This arm swings 115° each way from upright, carries a gripper's wrist 215 mm from its shaft, and slides 6 mm inward to grip a 0.3 kg plate, or upright 30 N of a stack, with 40 N at up to 224 mm; 300 a year. Measured outward from the end of the shaft's 21 mm stub, which offers a 6 mm spigot, four M3 threads at ±5.3 mm and a 3 mm dowel 7.7 mm towards the wrist, the head's face lies at -16.5 mm, a 68 mm pulley flange ends at -8, a belt on 28 mm pulleys runs from -6.5 to -3.5, fixed pins between 23 and 31 mm radius reach -0.5 once gripped, and a wall stands at +8. Below, the shaft turns in a hollow of 76 mm radius; the wrist's axle has a 20 x 3 mm flange with four M2.5 threads, two at ±4.5 mm across and 5 mm beyond its axis, two at ±3.8 mm across and 4.2 mm short of it, and must adjust along and across, and a 1.5 mm steel cover hides the hub.

The arm is milled from 6061 plate, 12.5 mm thick at the hub. Its inner edge lies at -9.5 mm, which leaves 1 mm to the head when gripped.

The pins force a pocket, 63 mm across, right down to the stub's end face, so only a 2.5 mm web carries the grip's 9.0 N m. A ring rib round the stub, 43 mm across and 2.5 mm high, stiffens it and stays inside the pins. I estimate 110 MPa there, still to be tested.

The blade is 5 mm thick and 32 mm wide. A 20 mm wide rib between the belt's two runs stiffens it where the belt leaves room. Below the shaft a fan of 73 mm radius balances part of arm and plate, and clears the hollow by 3 mm.

The spigot centres the arm and the dowel clocks it. At the wrist, slotted holes let the axle shift 0.35 mm along to tighten the belt and 1 mm each way across. Four 6 mm magnets hold the cover in a shallow recess.

The model, in build123d:

```python
"""Arm. A spigot centres it and a dowel clocks it. The wrist's axle shifts 0.35 along it to tighten the belt, and 1 each way across it to bring the gripper into line.
x runs outward and is 57 at the stub's end; y = z = 0 is the shaft's axis, and the wrist lies toward +z."""

import math
from build123d import *

FRONT = (1, 0, 0)
BACK = (-1, 0, 0)
BOTH = (-1, 1)
CUT = Mode.SUBTRACT
CLEAR = {2: 2.4, 2.5: 2.9, 3: 3.4, 4: 4.5, 5: 5.5, 6: 6.6}
SUNK_HEAD = 2.24  # ISO 10642, in diameters
MAGNET_T = 3
MAGNET_HOLE = 6.05
ARM_L, BLADE, HUB_R, FAN_R, FAN_ANGLE = 215, 16, 43, 73, 50
ARM_X = (47.5, 60)
BLADE_X = (54, 59)
WEB_X = 57
FACE_X = 59.5
FACE_MAGNETS = [(s * y, z) for s in BOTH for y, z in ((30, -45), (12, 35))]
HUB_SCREWS, HUB_DOWEL, HUB_DOWEL_FIT = [(a * 5.3, b * 5.3) for a in BOTH for b in BOTH], (0, 7.7), 3.01
HUB_RIB_BORE, HUB_RIB_D, HUB_RIB_X = 23.5, 43, 54.5
SPIGOT_D = 6
LEVEL_R = 14.07
LEVEL_BELT_X = (50.5, 53.5)
SHOULDER_X = (45, 49)
SHOULDER_D = 68
AXLE_SCREWS, AXLE_FLANGE_T, AXLE_SUNK, AXLE_TRIM = [(-4.5, 5), (4.5, 5), (-3.8, -4.2), (3.8, -4.2)], 3, 0.7, 0.65


def outline(corners):
    """A sketch through corners (u, v), or (u, v, radius) where they are rounded."""
    with BuildSketch() as sketch:
        Polygon(*[c[:2] for c in corners], align=None)
        for u, v, radius in (c for c in corners if len(c) == 3):
            fillet(sketch.vertices().sort_by_distance((u, v, 0))[0], radius)
    return sketch.sketch


def rectangle(u, v, radius=0):
    return outline([(a, b, radius) if radius else (a, b) for a, b in ((u[0], v[0]), (u[1], v[0]), (u[1], v[1]), (u[0], v[1]))])


def discs(d, points=((0, 0),)):
    with BuildSketch() as sketch:
        with Locations(*points):
            Circle(d / 2)
    return sketch.sketch


def slot(start, end, width):
    with BuildSketch() as sketch:
        SlotCenterPoint(((start[0] + end[0]) / 2, (start[1] + end[1]) / 2), end, width)
    return sketch.sketch


def span(half, middle=0):
    return middle - half, middle + half


def along_x(sketch, x, mode=Mode.ADD):
    """Extrudes a sketch drawn in (y, z) between two values of x."""
    extrude(Plane.YZ.offset(min(x)) * sketch, abs(x[1] - x[0]), dir=FRONT, mode=mode)


def on_x(x, points):
    return [(x, y, z) for y, z in points]


def seats(points, way):
    """A place at each point, with z along way."""
    return [Plane(point, z_dir=way).location for point in points]


def turned(profile, axis=Axis.Z):
    """A solid of revolution through (diameter, position along the axis)."""
    with BuildPart() as part:
        with BuildSketch(Plane.XZ):
            Polygon(*[(d / 2, s) if axis == Axis.Z else (s, d / 2) for d, s in profile], align=None)
        revolve(axis=axis)
    return part.part


def sink(points, way, profile):
    """Holes of a profile (diameter, depth) in a face that looks along way."""
    cutter = turned([(0, 0), *[(d, -depth) for d, depth in profile], *([(0, -profile[-1][1])] if profile[-1][0] else [])])
    with Locations(*seats(points, way)):
        add(cutter, mode=CUT)


def drill(points, way, d, depth):
    sink(points, way, [(d, 0), (d, depth)])


def bore(points, way, d, depth, lead=0.4):
    """A fitting hole with a lead-in."""
    sink(points, way, [(d + 2 * lead, 0), (d, lead), (d, depth)])


def countersink(points, way, size, depth, hole=None):
    head, hole = round(SUNK_HEAD * size + 0.05, 1), hole or CLEAR[size]
    sink(points, way, [(head, 0), (hole, (head - hole) / 2), (hole, depth)])


def polar(radius, degrees):
    return radius * math.cos(math.radians(degrees)), radius * math.sin(math.radians(degrees))


def fan(radius, waist):
    """The counterweight: from a waist (y, z) out to an arc about the swing axis."""
    y, z = polar(radius, FAN_ANGLE - 90)
    with BuildSketch() as sketch:
        with BuildLine():
            Polyline((-y, z), (-waist[0], waist[1]), waist, (y, z))
            ThreePointArc((y, z), (0, -radius), (-y, z))
        make_face()
    return sketch.sketch


def cone(foot, tip_z, tip_r):
    """Runs from a foot (y, z) up to a round tip."""
    half_angle = math.atan2(foot[0], tip_z - foot[1]) - math.asin(tip_r / math.hypot(foot[0], tip_z - foot[1]))
    return outline([(-foot[0], foot[1]), foot, (0, tip_z + tip_r / math.sin(half_angle), tip_r)])


def face_outline(play=0):
    with BuildSketch() as sketch:
        add(fan(FAN_R - 3, (34, -12)))
        add(outline([(-34, -12), (34, -12), (24, 16), (-24, 16)]))
        add(cone((24, 16), 84, 6.5))
        fillet(sketch.vertices().group_by(Axis.Y)[0], 2)
        if play:
            offset(amount=play)
    return sketch.sketch


(inner, outer), across = ARM_X, lambda y, z, width: slot((y - AXLE_TRIM, ARM_L + z), (y + AXLE_TRIM, ARM_L + z), width)
with BuildPart() as part:
    for shape in (discs(2 * HUB_R), fan(FAN_R, (36, -4))):
        along_x(shape, ARM_X)
    along_x(outline([(-27, 25), (27, 25), (20, 62), (-20, 62)]), (inner, BLADE_X[1]))
    along_x(slot((0, 0), (0, ARM_L), 2 * BLADE), BLADE_X)
    along_x(cone((27, 25), 140, 6), (BLADE_X[0], outer))
    along_x(rectangle(span(LEVEL_R + 2.5), (0, 70)), (inner, BLADE_X[0]), CUT)  # the belt's way
    along_x(slot((0, 48), (0, ARM_L - 29), 20), (LEVEL_BELT_X[0], BLADE_X[0]))
    along_x(slot((0, 48), (0, 122), 20), (inner, BLADE_X[0]))
    along_x(discs(SHOULDER_D + 1), (inner, SHOULDER_X[1] + 0.5), CUT)
    along_x(discs(63), (inner, WEB_X), CUT)  # room for the ends of the fixed pins
    along_x(discs(HUB_RIB_D), (HUB_RIB_X, WEB_X))  # a rib round the stub stiffens the web against the grip's moment
    bore([(HUB_RIB_X, 0, 0)], BACK, HUB_RIB_BORE, WEB_X - HUB_RIB_X)
    along_x(slot(polar(FAN_R - 10, -65), polar(FAN_R + 5, -65), 3.2), (inner, inner + 7), CUT)
    along_x(across(0, 0, 21), (BLADE_X[0], BLADE_X[0] + AXLE_FLANGE_T), CUT)
    along_x(face_outline(0.2), (FACE_X, outer), CUT)
    drill(on_x(FACE_X, FACE_MAGNETS), FRONT, MAGNET_HOLE, MAGNET_T)
    bore([(WEB_X, 0, 0)], BACK, SPIGOT_D, outer - WEB_X, 0.3)
    countersink(on_x(FACE_X, HUB_SCREWS), FRONT, 3, FACE_X - WEB_X)
    bore(on_x(WEB_X, [HUB_DOWEL]), BACK, HUB_DOWEL_FIT, outer - WEB_X, 0.3)
    for y, z in AXLE_SCREWS:
        along_x(across(y, z, 3.2), BLADE_X, CUT)
        along_x(across(y, z, 5.5), (BLADE_X[1] - AXLE_SUNK, BLADE_X[1]), CUT)

result = part.part
```
